Between a robot's elbow joint and its forearm tube, one hollow link turns the corner and lets a 7 mm cable lead through.

Datum: the point where the two axes cross at a right angle.

- Elbow side: a Ø108 g6 spigot enters 15 mm from z = −67, heading +z. Key toward +x.
- Forearm side: a Ø80 g6 spigot enters 15 mm from x = 87, heading −x. Key toward +z.
- On both, the last 6 mm are 2.1 mm smaller in diameter and carry an O-ring. Each has 16 radial M4 threads 6 mm in, the first 11.25° from the key, and a 3 mm key pin, 3 mm in and 3 mm proud.
- Stretched bands 12 mm wide cover the screws: seats Ø117 and Ø87, outsides Ø120 and Ø90.
- Peak moment 204 N m.
- People work beside it: no sharp corners. IP54.
- Yearly need: 100.

A hollow corner with two different mouths is a casting. Milling it from solid would waste most of a block and could hardly reach the inside; a die would not pay at 100 a year. So it is sand cast in A356 round one bent core, and only the sockets, their holes and the band seats outside them are machined. Those seats can't stay raw: a sand-cast skin may lie most of a millimetre off, too much for a 3.5 mm lip with screw heads sunk by 0.3 mm.

The outside is a ball of 60 mm radius on the elbow's barrel. It runs out to the forearm's 45 mm radius in one hollow curve of 135 mm radius, so there is no edge to hit and no sudden change of section. The wall is 6 mm, and the hollow leaves the lead an easy bend.

Behind each socket the core narrows and leaves a shoulder 5 or 6 mm thick, which gives the cutter metal for the floor.

The weakest place is the Ø87 lip, 3.5 mm thick and countersunk 16 times. At 204 N m it sees roughly 20 MPa, low for this alloy. Each bore narrows by 2 mm past the screw holes, where the O-ring seals.

The model, in CadQuery:

```python
"""Forearm root."""

import math
import cadquery as cq

SOCKET_PAST_BAND = 3
LEAD_IN = 0.5
TIP, TIP_STEP, TIP_GAP, TIP_LEAD = 6, 1, 0.3, (0.8, 30)  # a spigot's tip is stepped down, so that its O-ring passes the screw holes untouched; width and angle of its lead-in
SUNK = 0.3  # the radial screws' heads below their lip
KEY_PIN = 3
KEY_AT = 3
KEY_SLOT = 3.1
CORE_ROUND = 2.5  # inside corners of the castings
SHOULDER = 5.5  # of a socket
CLEARANCE = {4: 4.5}
SUNK_HEAD = 2.24  # ISO 10642, times d

MEDIUM_RADIUS, SMALL_RADIUS = 60, 45
BAND, BAND_WALL = 12, 1.5
DEPTH = BAND + SOCKET_PAST_BAND
SCREW_D, SCREW_COUNT, SCREW_START = 4, 16, 11.25  # the forearm's root has the wrist's socket but the elbow's moment, so it takes the elbow's number of screws
ROOT_BARREL, ROOT_BRANCH, ROOT_WALL, ROOT_BLEND = 55, 75, 6, 6

# A socket's origin is the end of its lip, and its z points out of it: lip radius, socket diameter, plane
ROOT_SOCKETS = (
    (MEDIUM_RADIUS - BAND_WALL, 108, cq.Plane(origin=(0, 0, -ROOT_BARREL - BAND), xDir=(1, 0, 0), normal=(0, 0, -1))),
    (SMALL_RADIUS - BAND_WALL, 80, cq.Plane(origin=(ROOT_BRANCH + BAND, 0, 0), xDir=(0, 0, 1), normal=(1, 0, 0))),
)


def countersunk(d, depth, sunk=0):
    """A countersunk screw's hole along x, with its head toward +x."""
    mouth = SUNK_HEAD * d / 2 + sunk
    r = CLEARANCE[d] / 2
    return (
        cq.Workplane("XZ")
        .polyline([(0.5, 0), (0.5, mouth + 0.5), (r - mouth, r), (-depth, r), (-depth, 0)])
        .close()
        .revolve(360, (0, 0, 0), (1, 0, 0))
        .val()
    )


def socket_bore(socket, plane):
    """A socket from its floor to its lip. The O-ring's bore begins past the screw holes."""
    tip_bore = socket - 2 * TIP_STEP
    ledge, (width, angle) = -(DEPTH - TIP + TIP_GAP), TIP_LEAD
    bore = (
        cq.Workplane("XZ")
        .polyline([
            (0, -DEPTH),
            (tip_bore / 2, -DEPTH),
            (tip_bore / 2, ledge - width / math.tan(math.radians(angle))),
            (tip_bore / 2 + width, ledge),
            (socket / 2, ledge),
            (socket / 2, -LEAD_IN),
            (socket / 2 + LEAD_IN, 0),
            (0, 0),
        ])
        .close()
        .revolve(360, (0, 0, 0), (0, 1, 0))
    )
    return cq.Workplane(obj=bore.val().moved(cq.Location(plane)))


def root_body(inset, barrel, branch):
    """A ball on the elbow's barrel that runs out into the forearm in one hollow curve; inset under the skin, and so long each way."""
    ball, neck = MEDIUM_RADIUS, SMALL_RADIUS
    curve = (ROOT_BRANCH**2 + neck**2 - ball**2) / (2 * (ball - neck))
    r, hollow = ball - inset, curve + inset
    angle = math.atan2(ROOT_BRANCH, neck + curve)
    body = (
        cq.Workplane("XZ")
        .moveTo(-r, 0)
        .threePointArc((0, r), (r * math.sin(angle), r * math.cos(angle)))
        .threePointArc(
            (ROOT_BRANCH - hollow * math.sin(angle / 2), neck + curve - hollow * math.cos(angle / 2)),
            (ROOT_BRANCH, neck - inset),
        )
        .lineTo(ROOT_BRANCH + 30, neck - inset)
        .lineTo(ROOT_BRANCH + 30, 0)
        .close()
        .revolve(360, (0, 0, 0), (1, 0, 0))
    )
    barrel_cylinder = cq.Workplane("XY", origin=(0, 0, -2 * ball)).cylinder(2 * ball, r, centered=(True, True, False))
    body = body.union(barrel_cylinder).edges("%BSPLINE").fillet(ROOT_BLEND + inset)
    keep = cq.Workplane("XY", origin=(branch - 200, -100, -barrel)).box(200, 200, 200, centered=False)
    return body.intersect(keep)


def root_room(past):
    """The hollow of the forearm root, which leaves a shoulder at each socket and runs so far past its lips."""
    room = root_body(ROOT_WALL, ROOT_BARREL - SOCKET_PAST_BAND - 5, ROOT_BRANCH - SOCKET_PAST_BAND - 6)
    room = room.faces("%PLANE").edges().fillet(CORE_ROUND)
    for _, socket, plane in ROOT_SOCKETS:
        room = room.union(
            cq.Workplane(plane).workplane(offset=past).circle(socket / 2 - SHOULDER).extrude(-(past + DEPTH + 8))
        )
    return room


def make_forearm_root():
    root = root_body(0, ROOT_BARREL, ROOT_BRANCH)
    for lip, _, plane in ROOT_SOCKETS:
        root = root.union(cq.Workplane(plane).circle(lip).extrude(-BAND))
    root = root.cut(root_room(1))
    for lip, socket, plane in ROOT_SOCKETS:
        root = root.cut(socket_bore(socket, plane))
        # Countersunk holes and the key's slot, through the lip of a socket
        wall = lip - socket / 2 + 1
        screw = countersunk(SCREW_D, wall, SUNK)
        screws = (
            cq.Workplane(plane)
            .workplane(offset=-BAND / 2)
            .polarArray(lip, SCREW_START, 360, SCREW_COUNT)
            .eachpoint(lambda place: screw.moved(place), True)
        )
        key = cq.Workplane(plane).center(lip + (1 - wall) / 2, 0).box(wall + 1, KEY_SLOT, 2 * (KEY_AT + KEY_PIN))
        root = root.cut(screws).cut(key)
    return root


result = make_forearm_root()
```
